Test leads are screwed to a terminal strip that stands in front of a wafer prober's probe ring. Two arms, fixed on top of the ring, carry it. Users lean on the terminals while they work.

Distances are from the ring's centre, along the arm.

- Ring: 200 mm across, flat on top, with a recess inside 59 mm. M3 threads for the arm are at 70 and 84 mm.
- Terminal strip: an M4 screw holds it and its plate to the arm at 154.9 mm.
- Screw heads on the ring, at 94 mm, come within 7 mm of the arm's centreline.
- Careless load: 100 N down on the strip's front edge, at an end terminal. One arm then takes 90 N of it, acting at 168 mm.
- It must not bend permanently.
- Indoor use, 18 to 28 °C; 80 a year.

Bending at the ring's edge governs this arm. The load there is 90 N x 68 mm = 6,100 N·mm.

Width is limited by the screw heads on the ring. At 13 mm the arm passes them with 0.5 mm to spare. With 3 mm of thickness the section modulus is 13 x 3² / 6 = 19.5 mm³, and the stress is 6,100 / 19.5 = 310 MPa. That is beyond the yield of 5052 and 6061, so the arm is 7075-T6, which yields at about 500 MPa.

It stays a flat strip with no bends, laser-cut from sheet and anodised. The length is 100 mm: it starts 4 mm outside the ring's recess and ends 8 mm beyond the terminal strip's screw. That screw has a 4.5 mm hole, and the two M3 screws on the ring are countersunk.

The model, in CadQuery:

```python
"""Strip arm."""

from math import radians, sin
import cadquery as cq

ARM_ANGLE, ARM_FROM, ARM_W, ARM_HOLES, PLATE_T = 21, 63, 13, (70, 84), 3
WAYS = 9
WAY_PITCH = 11.1
STRIP_HOLE = (WAYS + 1) / 2 * WAY_PITCH

end = STRIP_HOLE / sin(radians(ARM_ANGLE))
arm = (
    cq.Workplane("XY", origin=(ARM_FROM, 0, 0))
    .box(end + 8 - ARM_FROM, ARM_W, PLATE_T, centered=(False, True, False))
    .edges("|Z")
    .fillet(1.5)
    .faces(">Z")
    .workplane(origin=(0, 0, PLATE_T))
    .pushPoints([(end, 0)])
    .hole(4.5)
    .pushPoints([(r, 0) for r in ARM_HOLES])
    .cskHole(2 * 1.7, 2 * 3.36, 90)
)

result = arm
```
